Halfway out along a robot ray's fin, something must keep the cloth skin's leading edge round where the skeleton is only a 3 mm plate. There the plate's edge sweeps back at about 30°, and the skin's inside is a symmetrical foil about 280 mm long and 30 mm thick that begins 2 mm ahead of that edge; two 3.4 mm holes in the plate lie 20 mm behind the edge, 18.4 mm apart across the fin. The fin beats in sea water, and this part takes some 20 N from the skin, in either direction; with one in each fin, ten are needed a year.

The outside has to match a foil that tapers and sweeps at once, which is awkward to mill but free in powder printing. At ten a year, PA12 needs no tool, and it doesn't corrode.

The part is a C-shaped shell with a 2 mm wall, 46 mm wide and reaching 36 mm back from the plate's edge, alike above and below. It lies 0.05 mm inside the skin's surface, and its corners are rounded so that they don't chafe the cloth.

A slot lets it slide onto the plate from the front, with 0.3 mm left ahead of the edge. So the screws fix its place, not the routed edge. The slot is 3.4 mm high, because a printed slot and a sheet can each stray by 0.2 mm or so, and a 3 mm slot could then be 0.4 mm too tight for the 3 mm plate. The screws draw the thin walls down onto the plate, by 0.2 mm on each side, so that the outside ends some 0.25 mm inside the skin there.

Inside, a 12 mm wide post stands on each face of the plate around the two M3 screws. Hexagonal pockets, 5.9 mm across flats, sink the heads on one side and keep the lock nuts from turning on the other. They leave a 2.3 mm floor to clamp on.

The part in FreeCAD (millimetres):

```python
"""Edge support middle, drawn in its place in the starboard fin: x runs aft and y outboard from the robot's origin, and z up from the plate's mid plane.
The plate's edge is at x = leading(y). HULL is the robot's body, whose section at the root gives the fin its foil."""

import math
import FreeCAD as App
import Part
from FreeCAD import Vector

WALL = 3  # from the fin's rows to the skin's outside
CLOTH = 1
ROOT_Y = 215  # the shells end here and the fins begin
BAND = 25  # thickness of the root former, on which the skin's hem lies
ROOT_LE, ROOT_TE = 220, 916  # where the shells' inside meets the root
CAP_X = 78
HULL = ((CAP_X, 106, 54), (150, 142, 66), (ROOT_LE, ROOT_Y, 72), (300, 278, 75), (400, 304, 76), (600, 300, 71), (800, 260, 43), (ROOT_TE, ROOT_Y, 20), (950, 182, 14), (975, 128, 9))
FIN = ((ROOT_Y + BAND, ROOT_LE, ROOT_TE, 54), (300, 262, 846, 43), (370, 298, 787, 33), (450, 330, 738, 24), (580, 391, 681, 14),
       (700, 466, 655, 8), (790, 546, 651, 4), (850, 618, 660, 2), (876, 657, 668, 1))


def bending(rows):
    """Curvature at each row of the fair curves through them, as a batten takes it."""
    out = [[0.0] * len(rows[0]) for _ in rows]
    for _ in range(40):
        for k in range(1, len(rows) - 1):
            a, b = rows[k][0] - rows[k - 1][0], rows[k + 1][0] - rows[k][0]
            out[k] = [(6 * ((r - q) / b - (q - p) / a) - a * m - b * n) / (2 * (a + b)) for p, q, r, m, n in zip(*rows[k - 1:k + 2], out[k - 1], out[k + 1])]
        out[0], out[-1] = out[1], out[-2]
    return out


BENDING = {rows: bending(rows) for rows in (HULL, FIN)}


def between(rows, s):
    """The row at station s, on fair curves through the rows."""
    k = max([0] + [i for i in range(len(rows) - 1) if rows[i][0] <= s])
    h = rows[k + 1][0] - rows[k][0]
    t = (s - rows[k][0]) / h
    return [(1 - t) * p + t * q - h * h * t * (1 - t) * ((2 - t) * m + (1 + t) * n) / 6 for p, q, m, n in zip(*rows[k:k + 2], *BENDING[rows][k:k + 2])][1:]


def hull_z(x, y):
    """Height of the shell's inside."""
    w, h = between(HULL, x)
    return h * math.sqrt(max(1 - (y / w) ** 2, 0))


def foil(u):
    """The root's section as a share of its thickness, u from leading to trailing edge; the whole fin has this section."""
    return hull_z(ROOT_LE + u * (ROOT_TE - ROOT_LE), ROOT_Y) / FIN[0][3]


def fin_point(y, turn):
    le, te, h = between(FIN, y)
    u = (1 - math.cos(turn)) / 2
    return Vector(le + u * (te - le), y, h * foil(u))


def band_point(y, turn):
    return fin_point(FIN[0][0], turn) + Vector(0, y - FIN[0][0], 0)


def arch(point, station, grow, count=24):
    """Points of a surface's upper half in the plane of one station, grown outward by a wall; they crowd toward both rims."""
    out = []
    for k in range(count + 1):
        turn, s = math.pi * k / count - 0.35 * math.sin(2 * math.pi * k / count), station
        for _ in range(3):
            tangent = point(s, turn + 0.002) - point(s, turn - 0.002) if 0 < k < count else Vector(0, 0, 1 if k == 0 else -1)
            normal = tangent.cross(point(s + 0.5, turn) - point(s - 0.5, turn))
            normal.normalize()
            s = station - grow * normal.y
        out.append(point(s, turn) + normal * grow)
    return out


def arch_edge(points):
    """A cubic spline through the points at unit steps, which rises upright from both rims."""
    last = len(points) - 1
    rise = Vector(0, 0, (points[1] - points[0]).Length)
    fall = Vector(0, 0, -(points[-1] - points[-2]).Length)
    poles = [Vector(p) for p in points]
    for _ in range(40):
        poles[0] = (points[0] * 3.0 + rise - poles[1]) * 0.5
        for k in range(1, last):
            poles[k] = (points[k] * 6.0 - poles[k - 1] - poles[k + 1]) * 0.25
        poles[last] = (points[last] * 3.0 - fall - poles[last - 1]) * 0.5
    poles = [points[0], points[0] + rise * (1 / 3), *poles[1:last], points[last] - fall * (1 / 3), points[last]]
    curve = Part.BSplineCurve()
    curve.buildFromPolesMultsKnots(poles, [4] + [1] * (last - 1) + [4], [float(k) for k in range(last + 1)], False, 3)
    return curve.toShape()


def arch_wire(points, skirt):
    """An arch closed by a skirt below the mid plane."""
    down = Vector(0, 0, -skirt)
    corners = [points[-1], points[-1] + down, points[0] + down, points[0]]
    return Part.Wire([arch_edge(points), *(Part.LineSegment(a, b).toShape() for a, b in zip(corners, corners[1:]))])


def stations(first, last, count):
    return [first + (last - first) * k / count for k in range(count + 1)]


def fin_body(grow, skirt):
    """The upper half of the starboard fin, grown from the fin's rows."""
    hem = arch(band_point, FIN[0][0], grow)
    sections = [hem] + [arch(fin_point, y, grow) for y in stations(FIN[0][0], FIN[-1][0], 26)[1:]]
    return Part.makeLoft([arch_wire(points, skirt) for points in sections], True, False, False, 8)


FIN_T = 3
SPAR_SLOT = FIN_T + 0.4  # height of the slot for the plate; the print and the sheet can each stray by 0.2
SUPPORTS = ((470, 50, 40), (598, 46, 36), (722, 40, 36))  # leading-edge supports: y, width, depth
PAD_FLOOR = 4.5
CLEAR = {3: 3.4, 4: 4.5, 5: 5.5, 6: 6.6}


def circle_of(pcd, count=4, start=45, centre=(0, 0)):
    return [(centre[0] + pcd / 2 * math.cos(a), centre[1] + pcd / 2 * math.sin(a)) for a in (math.radians(start + 360 * k / count) for k in range(count))]


def level(points, z):
    return [Vector(x, y, z) for x, y in points]


def prism(corners, z, height):
    points = level(corners, z)
    return Part.Face(Part.makePolygon(points + points[:1])).extrude(Vector(0, 0, height))


def rounded(corners, radius, height):
    block = prism(corners, 0, height)
    return block.makeFillet(radius, [e for e in block.Edges if e.BoundBox.ZLength > height / 2])


def slot(start, end, width, height):
    """A slot with its round ends about two points."""
    along = end - start
    along.normalize()
    along = along * (width / 2)
    side = Vector(-along.y, along.x, 0)
    outline = Part.Wire([
        Part.LineSegment(start - side, end - side).toShape(),
        Part.Arc(end - side, end + along, end + side).toShape(),
        Part.LineSegment(end + side, start + side).toShape(),
        Part.Arc(start + side, start - along, start - side).toShape(),
    ])
    return Part.Face(outline).extrude(Vector(0, 0, height))


def leading(y):
    return between(FIN, y)[0]


def support_screws(y, width, depth):
    return [(leading(y + s) + depth / 2 + 2, y + s) for s in (-width / 5, width / 5)]


def nut_pockets(points, z):
    """Hexagon pockets from z upward, which take a screw's head or hold its nut."""
    return [prism(circle_of(6.8, 6, 30, p), z, 40) for p in points]


def edge_support(y, width, depth):
    """A shell that keeps the skin's leading edge round; it slides onto the spar from the front."""
    a, b, screws = y - width / 2, y + width / 2, support_screws(y, width, depth)

    # upper half, with a pad for the screws
    half = rounded([(leading(a) - 12, a), (leading(a) + depth, a), (leading(b) + depth, b), (leading(b) - 12, b)], 6, 40)
    half = half.common(fin_body(WALL - CLOTH - 0.05, 2))
    pad = slot(*level(screws, FIN_T / 2), 12, 40)
    room = fin_body(0, 4).cut(pad)
    half = half.cut(room)
    for pocket in nut_pockets(screws, FIN_T / 2 + PAD_FLOOR - 2):
        half = half.cut(pocket)
    for at in level(screws, 0):
        half = half.cut(Part.makeCylinder(CLEAR[3] / 2, PAD_FLOOR, at))

    support = half.fuse(half.mirror(Vector(0, 0, 0), Vector(0, 0, 1)))

    # slot for the plate
    z = -SPAR_SLOT / 2
    front = level([(leading(v) - 0.3, v) for v in stations(a - 2, b + 2, 2)], z)
    back = Part.makePolygon([front[-1], Vector(800, b + 2, z), Vector(800, a - 2, z), front[0]])
    outline = Part.Wire([Part.Arc(*front).toShape(), *back.Edges])
    plate = Part.Face(outline).extrude(Vector(0, 0, SPAR_SLOT))
    return support.cut(plate).removeSplitter()


result = edge_support(*SUPPORTS[1])
Part.show(result)
```
